Wheel body for a 1.8 kg tabletop robot. Datum is the inner face, z outward along the axle, mm.

It is pressed on a knurled steel hub: seat 12.6 diameter, reaching from z 0 to 10.5, with an 18 collar that bears on the inner face. The motor's shaft ends at z 14.

A soft silicone tyre is cast round it, 100 outside diameter and 20 wide. Silicone doesn't bond to plastics, and the tyre must not creep round, slide off sideways or lift, nor tear at a sharp corner.

Loads: 33 N on the tread when someone leans on the robot, 0.2 N m of drive torque. Twenty are needed each year, for indoor use.

Since silicone won't stick, the tyre has to be locked by shape. Ten keys stand 2.5 mm out of an 88.6 mm seat. They widen outward, so the tyre can't lift, and end 1.5 mm short of both faces, so it can't slide off. Their lengthwise corners are rounded by 0.5 mm against tearing. The edges round the keys' two ends are rounded by 0.5 mm too: left as cut, they would have no radius at all and could start a tear. That leaves 5.7 mm of silicone on the seat and 3.2 mm over the keys.

I print the rim in PETG, flat on its inner face. The keys' lower ends are ramped at 45°, and the recess opens upward, so nothing needs support.

The hub's bore is 12.5 mm, a 0.1 mm squeeze before the knurl bites, through the full 10.5 mm of the web. Five spokes of that depth widen from about 5.5 to 10 mm. The narrow end has 58 mm²; 33 N on one spoke is 0.6 MPa, or about 2 MPa with the bending, since the tread's middle lies 4.75 mm outside the web's. Outside the web a 2.3 mm wall carries the tyre to full width.

The part in FreeCAD (millimetres):

```python
"""Rim."""

import math
import FreeCAD as App
import Part
from FreeCAD import Vector

LEAD_IN = 0.5
WHEEL_W = 20
RIM_D, RIM_BORE = 88.6, 84
SPOKES, SPOKE_DEPTH, SPOKE_ANGLE = 5, 10.5, 4
SPOKE_ROOT, SPOKE_TAPER = 1.5, 5.5  # half width at the axis, and flare of each flank
WINDOW_IN, WINDOW_OUT, WINDOW_CORNER, WEB_BLEND = 13, 37, 3, 3
KEYS, KEY_W, KEY_H, KEY_END = 10, 3, 2.5, 1.5
KEY_FLARE, KEY_BLEND = 0.8, 0.5  # each flank is undercut, so that the tyre can't lift off, and blended, so that it doesn't tear
HUB_SEAT_D = 12.6
HUB_GRIP = 0.1
ORIGIN, Z = Vector(0, 0, 0), Vector(0, 0, 1)


def prism(points, direction):
    return Part.Face(Part.makePolygon(points + points[:1])).extrude(direction)


def make_key():
    """A dovetailed key on +x, with a foot that lies inside the rim."""
    root, crest, end = RIM_D / 2, RIM_D / 2 + KEY_H, WHEEL_W - KEY_END
    sink, foot = KEY_BLEND / 5, KEY_W / 2 + 2 * KEY_BLEND  # the blends at its root run out just under the seat
    flank = [(root - 1, foot), (root - sink, foot), (root - sink, KEY_W / 2 - KEY_FLARE * sink / KEY_H), (crest, KEY_W / 2 + KEY_FLARE)]
    section = [Vector(x, -y, 0) for x, y in flank] + [Vector(x, y, 0) for x, y in flank[::-1]]
    key = prism(section, Vector(0, 0, WHEEL_W))
    corners = [e for e in key.Edges
               if abs(e.CenterOfMass.x - (root - sink)) < 1e-4
               and abs(e.CenterOfMass.y) < KEY_W / 2
               and abs(e.CenterOfMass.z - WHEEL_W / 2) < 1e-4]
    key = key.makeFillet(KEY_BLEND, corners)
    # its inner end is ramped, to print without support
    side = [(root - 2, KEY_END - 2), (crest + 1, KEY_END + KEY_H + 1), (crest + 1, end), (root - 2, end)]
    key = key.common(prism([Vector(x, -KEY_W, z) for x, z in side], Vector(0, 2 * KEY_W, 0)))
    outer = [e for e in key.Edges if e.CenterOfMass.x > root + KEY_H / 2]
    return key.makeFillet(KEY_BLEND, outer)  # along the crest and round both ends


def keyed_seat():
    """The rim's outside as a solid. Its dovetailed keys end short of both faces: the tyre is cast round them, and can't creep round, slide off or lift."""
    key = make_key()
    drum = Part.makeCylinder(RIM_D / 2, WHEEL_W)
    keys = [key.rotated(ORIGIN, Z, 360 * k / KEYS - SPOKE_ANGLE) for k in range(KEYS)]
    return drum.multiFuse(keys).removeSplitter()


def bore_edge(shape, z):
    return [e for e in shape.Edges
            if all(abs(math.hypot(v.X, v.Y) - RIM_BORE / 2) < 1e-4 and abs(v.Z - z) < 1e-4 for v in e.Vertexes)]


rim = keyed_seat()
rim = rim.cut(Part.makeCylinder(RIM_BORE / 2, WHEEL_W - SPOKE_DEPTH, Vector(0, 0, SPOKE_DEPTH)))
rim = rim.makeFillet(WEB_BLEND, bore_edge(rim, SPOKE_DEPTH))
rim = rim.makeChamfer(LEAD_IN, bore_edge(rim, WHEEL_W))

windows = Part.makeCylinder(WINDOW_OUT, SPOKE_DEPTH).cut(Part.makeCylinder(WINDOW_IN, SPOKE_DEPTH))
tip = SPOKE_ROOT + RIM_BORE / 2 * math.tan(math.radians(SPOKE_TAPER))
spoke = prism([Vector(0, -SPOKE_ROOT, 0), Vector(RIM_BORE / 2, -tip, 0), Vector(RIM_BORE / 2, tip, 0), Vector(0, SPOKE_ROOT, 0)],
              Vector(0, 0, SPOKE_DEPTH))
for k in range(SPOKES):
    windows = windows.cut(spoke.rotated(ORIGIN, Z, 360 * k / SPOKES))
upright = [e for e in windows.Edges if abs(e.CenterOfMass.z - SPOKE_DEPTH / 2) < 1e-4]
windows = windows.makeFillet(WINDOW_CORNER, upright)
rim = rim.cut(windows)

hub_r, sink_r = (HUB_SEAT_D - HUB_GRIP) / 2, HUB_SEAT_D / 2 + LEAD_IN
rim = rim.cut(Part.makeCylinder(hub_r, WHEEL_W))
rim = rim.cut(Part.makeCone(sink_r, hub_r, sink_r - hub_r))

result = rim
Part.show(result)
```
